On the right side of a gantry, a bracket carries one end of the moving beam. This is the bracket's base, bolted to the top of the rail's carriage. Annual need: 300.

Datum: centre of the carriage's top, 104 by 180 mm overall; x across, y to the rear.

- Carriage: its top is two lands, from x = ±41.5 to ±52 over the full length, with a gap between them. M5 threads at x = ±46, y = -82, 0 and 82. Its 4 mm dowels stand 6 mm out at (46, 20) and (-46, -20).
- Rail cover: fixed, it runs through the gap between the lands, with its crown 3 mm below their tops.
- Upright plate, 12 mm thick, standing across the base with its middle at y = -29. In its lower edge are M5 threads at x = ±18 and projecting 4 mm dowels at x = ±45.
- Two gussets, 10 mm thick, at x = ±35, behind the upright; M5 threads at y = 5 and 60.
- The bracket is assembled first and then lowered on to the carriage as a unit.
- Load: 130 N down and about 12 N m tipping forward.
- At most 15 mm between carriage and upright.

Everything meets this part on two parallel faces, so it is a plate: 6061, milled to 104 by 180 mm like the carriage's top, and 12 mm thick. An M5 head sunk 5.5 mm then still has 6.5 mm of metal under it. The plate bridges the 83 mm between the carriage's lands: a strip of it only 60 mm wide, with the whole 130 N at mid-span, would sag about 0.003 mm.

The screws for upright and gussets come from below, with their heads sunk because the foot travels over the rail's cover. Left proud, the upright's 5 mm heads would strike its crown, 3 mm below. The six carriage screws go in from above afterwards. Their counterbores begin 41.25 mm from the centre line, just outside the gussets' faces at 40 mm, so a key can reach them.

Two dowels in two round holes would need their distance held very closely. Here one dowel of each pair enters a reamed 4 mm hole and the other a slot, 4.02 by 6 mm, that points at the first. The slot stops rotation and takes up the error in distance. Its edges are chamfered, which helps when the bracket is lowered on.

The part in build123d (millimetres):

```python
"""Right foot."""

from collections import namedtuple
from types import SimpleNamespace as Sizes
from build123d import *

UP = (0, 0, 1)
DOWN = (0, 0, -1)
HANDS = LEFT_HAND, RIGHT_HAND = 1, -1  # which side's foot is made
LOW = (Align.CENTER, Align.CENTER, Align.MIN)
PITCH = {2.5: 0.45, 3: 0.5, 4: 0.7, 5: 0.8, 12: 1.5}
CLEARANCE = {2.5: 2.7, 3: 3.4, 4: 4.5, 5: 5.5}
COUNTERBORE = {3: 6, 4: 7.5, 5: 9.5}
COUNTERSINK = 2.24  # an ISO 10642 head, in thread diameters
RUN_OUT = 3  # pitches of tap drill under a blind thread
REAM_STOCK, REAM_RUN_OUT = 0.2, 1.5
LEAD_IN = 0.5
Holes = namedtuple("Holes", "kind size depth face spots sink through", defaults=(0, True))


def tapped(size, depth, face, spots, through=False):
    return Holes("tap", size, depth, face, spots, 0, through)


def cleared(size, depth, face, spots, sink=0):
    return Holes("clear", size, depth, face, spots, sink)


def listed(holes):
    return list(vars(holes).values()) if isinstance(holes, Sizes) else [holes] if isinstance(holes, Holes) else holes


def pair(half):
    return -half, half


def grid(xs, ys, zs):
    return [(x, y, z) for x in xs for y in ys for z in zs]


def row(count, pitch, middle=0):
    return [middle + (k - (count - 1) / 2) * pitch for k in range(count)]


def oblong(x0, x1, y0, y1, *radius):
    return [(x0, y0, *radius), (x1, y0, *radius), (x1, y1, *radius), (x0, y1, *radius)]


PLATE = 12  # thickness of the foot, and of the upright
LOCATING_PLAY = 0.02
DOWEL = 4
DOWEL_SLOT = Sizes(length=6, width=DOWEL + LOCATING_PLAY)
WIDE_SADDLE = Sizes(body=44.5, inside=41.5, outside=52, screw=46)


def dowel_holes(pairs):
    """A plate takes the first dowel of each pair in a reamed hole."""
    return Holes("ream", DOWEL, PLATE, UP, [(x, y, PLATE) for (x, y), _ in pairs])


def dowel_slots(pairs):
    """The second goes into a slot that points at the first: it clocks the plate, and takes up the error in their distance."""
    return [Plane((x, y, 0), x_dir=(x - x0, y - y0, 0), z_dir=UP) for (x0, y0), (x, y) in pairs]


X_AT = 435
X_FLAG_Y = 12
X_CARRIAGE_L = 180
FOOT_SCREW_Y, FOOT_DOWELS = row(3, 82), [(WIDE_SADDLE.screw, 20), (-WIDE_SADDLE.screw, -20)]
BEAM_Y = 400
FLAG_SCREWS = pair(3.5)
UPRIGHT_SCREW_X = pair(18)
UPRIGHT_DOWEL_X = pair(45)
GUSSET_X = pair(35)
GUSSET_SCREW_Y = (28, 83)
X_BRACKET = Sizes(toe=-13, screw=-21, web=-55, end=-100, width=35, screw_y=(7.5, 27.5))
FOOT = oblong(*pair(WIDE_SADDLE.outside), *pair(X_CARRIAGE_L / 2), 1)
FOOT_DOWEL_PAIRS = [FOOT_DOWELS, [(x, BEAM_Y + PLATE / 2 - X_AT) for x in UPRIGHT_DOWEL_X]]  # the carriage's and the upright's
FOOT_HOLES = Sizes(
    carriage=cleared(5, PLATE, UP, grid(pair(WIDE_SADDLE.screw), FOOT_SCREW_Y, [PLATE]), 5.5),
    dowels=dowel_holes(FOOT_DOWEL_PAIRS),
    bracket=cleared(5, PLATE, DOWN, grid(UPRIGHT_SCREW_X, [BEAM_Y + PLATE / 2 - X_AT], [0]) + grid(GUSSET_X, [BEAM_Y + PLATE + y - X_AT for y in GUSSET_SCREW_Y], [0]), 5.5),
    chain=tapped(4, 8, UP, grid([X_BRACKET.screw], [y - X_CARRIAGE_L / 2 for y in X_BRACKET.screw_y], [PLATE])),
    flag=tapped(3, 6, UP, grid([-WIDE_SADDLE.screw], [X_FLAG_Y + d for d in FLAG_SCREWS], [PLATE])))


def foot_holes(hand):
    """Only the left foot carries the chain bracket and the flag."""
    return [FOOT_HOLES.carriage, FOOT_HOLES.dowels, FOOT_HOLES.bracket] + [FOOT_HOLES.chain, FOOT_HOLES.flag] * (hand == LEFT_HAND)


def sketch(corners, plane=Plane.XY):
    with BuildSketch(plane) as outline:
        Polygon(*[c[:2] for c in corners], align=None)
        for x, y, *radius in corners:
            if radius:
                fillet(outline.vertices().sort_by_distance((x, y, 0))[0], radius[0])
    return outline.sketch


def drill(holes):
    """Cuts rows of holes in the part that is being built."""
    for h in listed(holes):
        with Locations(*[Location(Plane(spot, z_dir=-Vector(h.face))) for spot in h.spots]):
            d = CLEARANCE[h.size] if h.kind in ("clear", "sink") else h.size
            Cylinder(d / 2, h.depth, align=LOW, mode=Mode.SUBTRACT)
            if h.sink:
                Cylinder(COUNTERBORE[h.size] / 2, h.sink, align=LOW, mode=Mode.SUBTRACT)
            if h.kind == "sink":
                Cone(COUNTERSINK * h.size / 2, d / 2, (COUNTERSINK * h.size - d) / 2, align=LOW, mode=Mode.SUBTRACT)
            if h.kind in ("bore", "ream"):
                Cone(d / 2 + LEAD_IN, d / 2, LEAD_IN, align=LOW, mode=Mode.SUBTRACT)
            if h.kind == "tap" and not h.through:
                Cylinder((d - PITCH[d]) / 2, h.depth + RUN_OUT * PITCH[d], align=LOW, mode=Mode.SUBTRACT)
            if h.kind == "ream" and not h.through:
                Cylinder((d - REAM_STOCK) / 2, h.depth + REAM_RUN_OUT, align=LOW, mode=Mode.SUBTRACT)


def dowelled_plate(corners, dowel_pairs, holes):
    with BuildPart() as plate:
        extrude(sketch(corners), PLATE, dir=UP)
        with BuildSketch(*dowel_slots(dowel_pairs)):
            SlotOverall(DOWEL_SLOT.length, DOWEL_SLOT.width)
        extrude(amount=PLATE, mode=Mode.SUBTRACT)
        chamfer(plate.edges(Select.LAST).filter_by(Plane.XY), LEAD_IN)
        drill(holes)
    return plate.part


hand = RIGHT_HAND

result = dowelled_plate(FOOT, FOOT_DOWEL_PAIRS, foot_holes(hand))
```
